- Foot of a small outdoor camera's tilting bracket. Datum: centre of the underside, z up, pivot along y at z = 10.3 mm.
- A clamp ring hangs on the pivot by two legs, 8.2 wide, with ends of radius 4.1 round the pivot. Clamped, they fill y = 1.1 to 4.5 on both sides and must shut on something between them. Slack, the +y leg opens outward by 0.7.
- An M3 x 18 socket screw (head 5.5 x 3) enters from -y. Its nut, 5.5 across flats and 4 high, must push directly on the +y leg and not turn.
- The ring's band, 31.5 across, is centred 20.5 above the pivot.
- Clamp force up to 830 N; tilting moment 0.19 N m.
- The underside takes adhesive tape. Two M2.5 screws are the user's alternative.
- Room: 40 x 30 mm.
- Rain, sun, -10 to +60 C.
- 50,000 a year.

The clamp force must reach the legs without bending anything thick. I use three lugs: 4.5 mm on the screw's side, a 2.2 mm centre lug, and 3.9 mm on the nut's side. The near leg gets 0.1 mm of play and the far one its 0.7 mm. A 5.6 mm hexagon runs right through the far lug, so the nut slides to the leg and can't turn. The centre lug springs the last 0.1 mm.

The screw head sits in a 5.9 mm counterbore with 2.3 mm of plastic under it. The lugs' crowns have a radius of 4.4 mm, which clears the band by 1.0 mm.

PA6-GF30 is tough enough for the lugs, and at this volume the base is injection moulded, with slides for the counterbore and hexagon. The plate, rims and lugs are drafted by 0.5 to 3 degrees, and pockets from below thin the plastic under the thick lugs. The plate is 36 x 27 x 3 mm. Two rimmed slots, 2.8 mm wide, take the M2.5 screws on one diagonal; hatched patches lie on the other.

The part in FreeCAD (millimetres):

```python
"""Base."""

import FreeCAD as App
import Part
from FreeCAD import Vector
from math import cos, pi, radians, sin, sqrt, tan

BASE_L, BASE_W, BASE_T, BASE_R, BASE_EDGE = 36, 27, 3, 2.2, 0.3
DRAFT, FACE_DRAFT = 1, 0.5  # degrees: outer walls, friction faces
PLINTH_HALF, PLINTH_H, PLINTH_CORNER = 5.4, 4.2, 2.6
PIVOT_Z, PIVOT_HOLE = 10.3, 3.2
LUG_R, LUG_TAPER, LUG_OUT, LUG_FILLET = 4.4, 3, 9.1, 0.5
NEAR_LUG, CENTRE_LUG, FAR_LUG = 4.6, 1.1, 5.2  # their faces: the near leg is a slip fit, the far one has 0.7 to open
HEAD_SEAT = 6.9
HEAD_BORE = 5.9
NUT_POCKET = 5.6  # an ISO 10511 M3 nut, 5.5 across flats, slides through the far lug and bears on the far leg
CORE_L, CORE_W, CORE_H, CORE_Y = 6, 1.6, 3.4, 7  # pockets under the thick lugs
SLOT_X, SLOT_Y, SLOT_RUN = 12.3, 5.6, 4.6
SLOT_W, RIM_IN, RIM_OUT, RIM_H = 2.8, 6.2, 9.4, 1.3  # slots for the user's M2.5 screws
PATCH_X, PATCH_Y, PATCH_A, PATCH_B = 12.6, 7, 3.3, 4.5
HATCH_PITCH, HATCH_W, HATCH_DEPTH = 0.6, 0.3, 0.15
LEG_OUT = 4.5


def make_outline(corners, z):
    """A closed wire at height z round corners given as (x, y, radius)."""
    points = [Vector(x, y, z) for x, y, radius in corners]
    bends = []
    for i, corner in enumerate(points):
        radius = corners[i][2]
        back = (points[i - 1] - corner).normalize()
        ahead = (points[(i + 1) % len(points)] - corner).normalize()
        half = back.getAngle(ahead) / 2
        middle = corner + (back + ahead).normalize() * (radius / sin(half) - radius)
        reach = radius / tan(half)
        bends.append((corner + back * reach, middle, corner + ahead * reach))
    edges = []
    for i, (start, middle, end) in enumerate(bends):
        edges.append(Part.LineSegment(bends[i - 1][2], start).toShape())
        if corners[i][2] > 0:
            edges.append(Part.Arc(start, middle, end).toShape())
    return Part.Wire(edges)


def base_outline(z):
    """The drafted outline of the base at height z."""
    inset = z * tan(radians(DRAFT))
    x, y, r = BASE_L / 2 - inset, BASE_W / 2 - inset, BASE_R - inset
    return make_outline([(x, -y, r), (x, y, r), (-x, y, r), (-x, -y, r)], z)


def plinth_outline(z):
    """The drafted outline of the plinth at height z."""
    inset = z * tan(radians(DRAFT))
    x, y, r = PLINTH_HALF - inset, BASE_W / 2 - inset, 1 - inset
    corner = PLINTH_CORNER - (2 - sqrt(2)) * inset
    end_x, side_y = x - corner, y - corner
    return make_outline(
        [
            (x, -side_y, r),
            (x, side_y, r),
            (end_x, y, 0),
            (-end_x, y, 0),
            (-x, side_y, r),
            (-x, -side_y, r),
            (-end_x, -y, 0),
            (end_x, -y, 0),
        ],
        z,
    )


def make_slot(centre, run, width, height, draft):
    """A slot that narrows from centre to centre + height; run is the vector between its end centres."""
    wires = []
    for rise in (0, height):
        radius = width / 2 - abs(rise) * tan(radians(draft))
        first = centre + Vector(0, 0, rise) - run * 0.5
        last = first + run
        side = Vector(-run.y, run.x, 0).normalize() * radius
        tip = Vector(run.x, run.y, 0).normalize() * radius
        wires.append(
            Part.Wire(
                [
                    Part.LineSegment(first - side, last - side).toShape(),
                    Part.Arc(last - side, last + tip, last + side).toShape(),
                    Part.LineSegment(last + side, first + side).toShape(),
                    Part.Arc(first + side, first - tip, first - side).toShape(),
                ]
            )
        )
    return Part.makeLoft(wires, True, True)


def lug_face(y, z, way):
    """The point at height z of a drafted lug face that lies at y beside the pivot."""
    draft = DRAFT if abs(y) == LUG_OUT else FACE_DRAFT
    return Vector(-LUG_R - 1, y + way * (z - PIVOT_Z) * tan(radians(draft)), z)


def make_lugs():
    top = PIVOT_Z + LUG_R + 1
    crown_x = LUG_R * cos(radians(LUG_TAPER))
    crown_z = PIVOT_Z + LUG_R * sin(radians(LUG_TAPER))
    foot = crown_x + (crown_z - BASE_T) * tan(radians(LUG_TAPER))
    y = -LUG_OUT - 1
    left, right = Vector(-foot, y, BASE_T), Vector(foot, y, BASE_T)
    crown_left, crown_right = Vector(-crown_x, y, crown_z), Vector(crown_x, y, crown_z)
    wire = Part.Wire(
        [
            Part.LineSegment(left, right).toShape(),
            Part.LineSegment(right, crown_right).toShape(),
            Part.Arc(crown_right, Vector(0, y, PIVOT_Z + LUG_R), crown_left).toShape(),
            Part.LineSegment(crown_left, left).toShape(),
        ]
    )
    outline = Part.Face(wire).extrude(Vector(0, 2 * (LUG_OUT + 1), 0))
    lugs = []
    for near, far in ((-LUG_OUT, -NEAR_LUG), (-CENTRE_LUG, CENTRE_LUG), (FAR_LUG, LUG_OUT)):
        start = lug_face(near, 0, 1)
        section = Part.makePolygon(
            [start, lug_face(far, 0, -1), lug_face(far, top, -1), lug_face(near, top, 1), start]
        )
        lug = outline.common(Part.Face(section).extrude(Vector(2 * (LUG_R + 1), 0, 0)))
        lugs.append(lug.makeFillet(BASE_EDGE, [e for e in lug.Edges if e.BoundBox.ZLength > 1]))
    return lugs


def make_screw_room(reach=LUG_OUT + 1):
    """The counterbore and the nut's pocket, each with its half of the pivot hole, out to y = reach."""
    rooms = []
    for way, seat in ((-1, HEAD_SEAT), (1, LEG_OUT)):
        hole = Part.makeCone(
            PIVOT_HOLE / 2,
            PIVOT_HOLE / 2 + seat * tan(radians(FACE_DRAFT)),
            seat,
            Vector(0, 0, PIVOT_Z),
            Vector(0, way, 0),
        )
        if way < 0:
            room = Part.makeCylinder(
                HEAD_BORE / 2, reach - seat, Vector(0, way * seat, PIVOT_Z), Vector(0, way, 0)
            )
        else:
            r = NUT_POCKET / 2 / cos(radians(30))
            corners = [
                Vector(r * cos(radians(a)), way * seat, PIVOT_Z + r * sin(radians(a)))
                for a in range(0, 360, 60)
            ]
            hexagon = Part.Face(Part.makePolygon(corners + corners[:1]))
            room = hexagon.extrude(Vector(0, way * (reach - seat), 0))
        rooms.append(room.fuse(hole))
    return rooms


def roots(piece, z):
    """The edges round whatever stands on the piece's level faces at height z."""
    faces = [f for f in piece.Faces if all(abs(v.Z - z) < 0.01 for v in f.Vertexes)]
    return [
        edge
        for face in faces
        for wire in face.Wires
        if not wire.isSame(face.OuterWire)
        for edge in wire.Edges
    ]


slots = [(SLOT_X, SLOT_Y), (-SLOT_X, -SLOT_Y)]
base = Part.makeLoft([base_outline(0), base_outline(BASE_T)], True, True)
base = base.makeFillet(BASE_EDGE, [e for e in base.Edges if e.BoundBox.ZMin > BASE_T - 0.01])
plinth = Part.makeLoft([plinth_outline(0), plinth_outline(PLINTH_H)], True, True)
base = base.fuse(plinth).removeSplitter()

# Rimmed screw slots on one diagonal
run = Vector(0, SLOT_RUN, 0)
for x, y in slots:
    base = base.fuse(make_slot(Vector(x, y, BASE_T), run, RIM_OUT, RIM_H, 3 * DRAFT))
rim_tops = [e for e in base.Edges if e.BoundBox.ZMin > BASE_T + RIM_H - 0.01]
base = base.makeFillet(BASE_EDGE, rim_tops + roots(base, BASE_T))
for width, height, depth in ((RIM_IN, BASE_T + RIM_H, RIM_H), (SLOT_W, BASE_T, BASE_T)):
    for x, y in slots:
        base = base.cut(make_slot(Vector(x, y, height), run, width, -depth, DRAFT))

# Hatched patches on the other
for x, y in ((PATCH_X, -PATCH_Y), (-PATCH_X, PATCH_Y)):
    z = BASE_T - HATCH_DEPTH
    ellipse = Part.Ellipse(Vector(x, y + PATCH_B, z), Vector(x + PATCH_A, y, z), Vector(x, y, z))
    halves = [ellipse.toShape(-pi / 2, pi / 2), ellipse.toShape(pi / 2, 3 * pi / 2)]
    patch = Part.Face(Part.Wire(halves)).extrude(Vector(0, 0, HATCH_DEPTH))
    count = round(2 * PATCH_A / HATCH_PITCH)
    hatch = Part.makeCompound(
        [
            Part.makeBox(
                HATCH_W,
                2 * PATCH_B,
                HATCH_DEPTH,
                Vector(x + (i - (count - 1) / 2) * HATCH_PITCH - HATCH_W / 2, y - PATCH_B, z),
            )
            for i in range(count)
        ]
    )
    base = base.cut(patch.common(hatch))

# Hinge
base = base.fuse(make_lugs())
base = base.makeFillet(LUG_FILLET, roots(base, PLINTH_H))
for room in make_screw_room():
    base = base.cut(room)
for y in (-CORE_Y, CORE_Y):
    base = base.cut(make_slot(Vector(0, y, 0), Vector(CORE_L - CORE_W, 0, 0), CORE_W, CORE_H, DRAFT))

result = base
Part.show(result)
```
